This is the backbone of a bed-top machine that moves a patient's leg. A ball screw pushes a carriage along it, and everything else is fixed to it. Heights are from the mattress, widths from the middle.

- Screw axis 30 mm high. The outer faces of its two end bearing blocks are 763.5 mm apart.
- Carriage 40 mm wide, from 13.5 to 62 mm high. Its side shoes reach out to 29 mm and have grooves 4.3 mm wide, centred 36 mm high, with floors at 23.2 mm.
- A 4 mm blade leaves through the top along the whole stroke. A rubber sealing strip on each side of it needs 5 mm of width.
- Two 20 mm tubes enter the hip end by 85 mm, at ±96 mm and 28 mm high.
- Covers and a circuit board need a flat deck beside the screw, 36 mm high.
- A sensor cable runs under the deck on one side. It needs two 8 mm grommet holes and two clamps, each held by two M4 screws 18 mm apart.
- Peak thrust 785 N between the bearing blocks, of which 660 N reach the blade and the rest is friction in the guides; 15 N m of tilt on the guides.
- Disinfectant and spills. 1,000 a year.

Bearing blocks, guides, tube sockets and deck all have to stay in line over more than 760 mm. One extruded section in 6063 gives that without assembly, and 1,000 pieces use about 770 m of profile a year.

The spine is a box 65 mm wide with 3 mm walls. Ribs 4 mm thick reach in to 23.5 mm, which leaves 0.15 mm of play above and below in the shoes and 0.3 mm at the side. Wings 3 mm thick make the deck and carry round side rails, bored 20.4 mm for the tubes.

The top needs a 14 mm slot: 4 for the blade and 5 on each side for rubber. Extruded open, the die's core for the wide spine would hang on a 14 mm neck. So the spine is extruded closed and the slot is cut afterwards. Small grooves under the roof key the strips.

Holes are drilled in a jig, including four 5 mm drains in the spine's floor. Anodising protects the surface against alcohol and neutral cleaning agents. Bleach and strongly alkaline cleaners attack it, so the machine's instructions must rule them out.

The model, in build123d:

```python
"""Base profile."""

from math import radians, sin, tan
from build123d import *

SIDES = (-1, 1)
X, Y, Z = Vector(1, 0, 0), Vector(0, 1, 0), Vector(0, 0, 1)
PITCH = {3: 0.5, 4: 0.7, 5: 0.8, 6: 1.0, 8: 0.75}  # coarse threads, but M8 fine
CARRIAGE_MIN = 102
CARRIAGE_MAX = 780
HIP = (958, 28)
BASE_FROM, BASE_TO, BASE_WALL = 72, 845, 3
SPINE_HALF, SPINE_BOTTOM, SPINE_TOP, SPINE_R, SLOT_HALF = 32.5, 9.5, 68, 10, 7
SPINE_INSIDE, SPINE_FLOOR = SPINE_HALF - BASE_WALL, SPINE_BOTTOM + BASE_WALL
WING_TOP = 36
WING_UNDER = WING_TOP - BASE_WALL
SIDE_RAIL_Y = 96
SIDE_RAIL_D = 26
HIP_TUBE_D = 20
RIB_TIP, RIB_Z, RIB_T = 23.5, 36, 4  # the carriage's guides
HIP_TUBE_SCREWS = (775, 832)
BEAD_Y, BEAD_W, BEAD_H = 10.5, 2, 1  # a groove under the roof keys each slot strip
SPINE_DRAINS = (95, 420, 580, 740)
NUT_LENGTH = 40
NUT_FROM = -5
CARRIAGE_FRONT = -10
CARRIAGE_BACK = NUT_FROM + NUT_LENGTH
NUT_PLATE_T = 2.5
SUPPORT_T = 12
BUFFER_LENGTH = 7
SUPPORT_FACES = (CARRIAGE_MIN + CARRIAGE_FRONT - BUFFER_LENGTH, CARRIAGE_MAX + CARRIAGE_BACK + NUT_PLATE_T + BUFFER_LENGTH)
SUPPORT_SIDE_Z = (44, 53)
SUPPORT_FLOOR_Y = 18
COVER_SCREWS = [(x, s * 58) for x in (104, 348) for s in SIDES]
CAP_SCREWS = [(x, s * 58) for x in (785, 828) for s in SIDES]
DRAIN_D = 5
WING_DRAINS = [(364, s * 46) for s in SIDES]
GROMMET_HOLE = 8
BOARD_AT = (208, -59.5)
BOARD_HOLES = [(x, y) for x in (-86, 12, 114) for y in (-21, 21)]
DUCT_AT, COIL_FOOT = (334, -73), (756, -72)
CLAMPS = [(414, -56), (655, -56)]
CLAMP_SCREWS = (-9, 9)


def rounded(corners, closed=True):
    """Edges through (x, y) or (x, y, radius) corners."""
    points, runs = [Vector(*c[:2]) for c in corners], []
    for k, (corner, p) in enumerate(zip(corners, points)):
        if len(corner) < 3:
            runs.append([p])
            continue
        a, b = (points[k - 1] - p).normalized(), (points[(k + 1) % len(points)] - p).normalized()
        half = radians(a.get_angle(b)) / 2
        leg = corner[2] / tan(half)
        runs.append([p + a * leg, p + (a + b).normalized() * (corner[2] / sin(half) - corner[2]), p + b * leg])
    edges = []
    for k, run in enumerate(runs):
        edges += [Edge.make_three_point_arc(*run)] if len(run) > 1 else []
        following = runs[(k + 1) % len(runs)][0]
        if (closed or k < len(runs) - 1) and (following - run[-1]).length > 1e-6:
            edges.append(Edge.make_line(run[-1], following))
    return edges


def outline(corners, inset=0):
    wire = Wire(rounded(corners))
    return Face(wire.offset_2d(-inset, kind=Kind.INTERSECTION) if inset else wire)


def mirrored(half):
    """Corners of one half, followed by their images across the sketch's y axis."""
    return [*half, *((-c[0], *c[1:]) for c in reversed(half) if c[0])]


def prism(plane, corners, amount, both=False, mode=Mode.ADD, inset=0):
    extrude(plane * outline(corners, inset), amount, dir=plane.z_dir, both=both, mode=mode)


def hole(at, along, d, depth, kind="drill"):
    """kind: drill, ream, tap (through) or blind tap; a thread is drawn at its major diameter."""
    return {"at": Vector(at), "along": Vector(along), "d": d, "depth": depth, "kind": kind}


def drill(holes):
    tools = [Solid.make_cylinder(h["d"] / 2, h["depth"], Plane(h["at"], z_dir=h["along"])) for h in holes]
    tools += [Solid.make_cylinder((h["d"] - PITCH[h["d"]]) / 2, h["depth"] + 3 * PITCH[h["d"]], Plane(h["at"], z_dir=h["along"])) for h in holes if h["kind"] == "blind tap"]
    if tools:
        add(tools, mode=Mode.SUBTRACT)


def base_holes():
    wing = lambda at, d, kind="drill": hole((*at, WING_TOP), -Z, d, BASE_WALL, kind)
    holes = [wing(at, 4.5) for at in COVER_SCREWS + CAP_SCREWS + [(x + dx, y) for x, y in CLAMPS for dx in CLAMP_SCREWS]]
    holes += [wing(at, 3, "tap") for at in SPACERS] + [wing(at, DRAIN_D) for at in WING_DRAINS] + [wing(DUCT_AT, GROMMET_HOLE), wing(COIL_FOOT, GROMMET_HOLE)]
    holes += [hole((x, 0, SPINE_BOTTOM), Z, DRAIN_D, BASE_WALL) for x in SPINE_DRAINS]
    for s in SIDES:
        holes += [hole((x, s * SIDE_RAIL_Y, HIP[1] - SIDE_RAIL_D / 2), Z, 5.5, 5) for x in HIP_TUBE_SCREWS]
        holes += [hole((x, s * SUPPORT_FLOOR_Y, SPINE_BOTTOM), Z, 4.5, BASE_WALL) for x in SUPPORT_MIDDLES]
        holes += [hole((x, s * SPINE_HALF, z), Y * -s, 4.5, BASE_WALL) for x in SUPPORT_MIDDLES for z in SUPPORT_SIDE_Z]
    return holes


SPACERS = [(BOARD_AT[0] + x, BOARD_AT[1] + y) for x, y in BOARD_HOLES]
SUPPORT_MIDDLES = [face + s * SUPPORT_T / 2 for face, s in zip(SUPPORT_FACES, SIDES)]


def base_section():
    """As extruded, with the spine closed."""
    ceiling = SPINE_TOP - BASE_WALL
    with BuildSketch() as section:
        add(outline(mirrored([(SPINE_HALF, SPINE_BOTTOM, 3), (SPINE_HALF, WING_UNDER, 1), (SIDE_RAIL_Y, WING_UNDER), (SIDE_RAIL_Y, WING_TOP), (SPINE_HALF, WING_TOP, 1), (SPINE_HALF, SPINE_TOP, SPINE_R)])))
        with Locations([(s * SIDE_RAIL_Y, HIP[1]) for s in SIDES]):
            Circle(SIDE_RAIL_D / 2)
            Circle(HIP_TUBE_D / 2 + 0.2, mode=Mode.SUBTRACT)
        rib = [(SPINE_INSIDE, RIB_Z - RIB_T / 2), (RIB_TIP, RIB_Z - RIB_T / 2, 0.5), (RIB_TIP, RIB_Z + RIB_T / 2, 0.5), (SPINE_INSIDE, RIB_Z + RIB_T / 2)]
        groove = [(BEAD_Y + BEAD_W / 2, ceiling), (BEAD_Y + BEAD_W / 2, ceiling + BEAD_H, 0.4), (BEAD_Y - BEAD_W / 2, ceiling + BEAD_H, 0.4), (BEAD_Y - BEAD_W / 2, ceiling)]
        add(outline(mirrored([(SPINE_INSIDE, SPINE_FLOOR, 0.5), *rib, (SPINE_INSIDE, ceiling, SPINE_R - BASE_WALL), *groove])), mode=Mode.SUBTRACT)
    return section.sketch


def box_corners(x0, x1, y0, y1, *r):
    return [(x0, y0, *r), (x1, y0, *r), (x1, y1, *r), (x0, y1, *r)]


with BuildPart() as p:
    extrude(Plane.YZ.offset(BASE_FROM) * base_section(), BASE_TO - BASE_FROM, dir=X)
    prism(Plane.XY.offset(SPINE_TOP), box_corners(BASE_FROM, BASE_TO, -SLOT_HALF, SLOT_HALF), -BASE_WALL, mode=Mode.SUBTRACT)
    drill(base_holes())

result = p.part
```
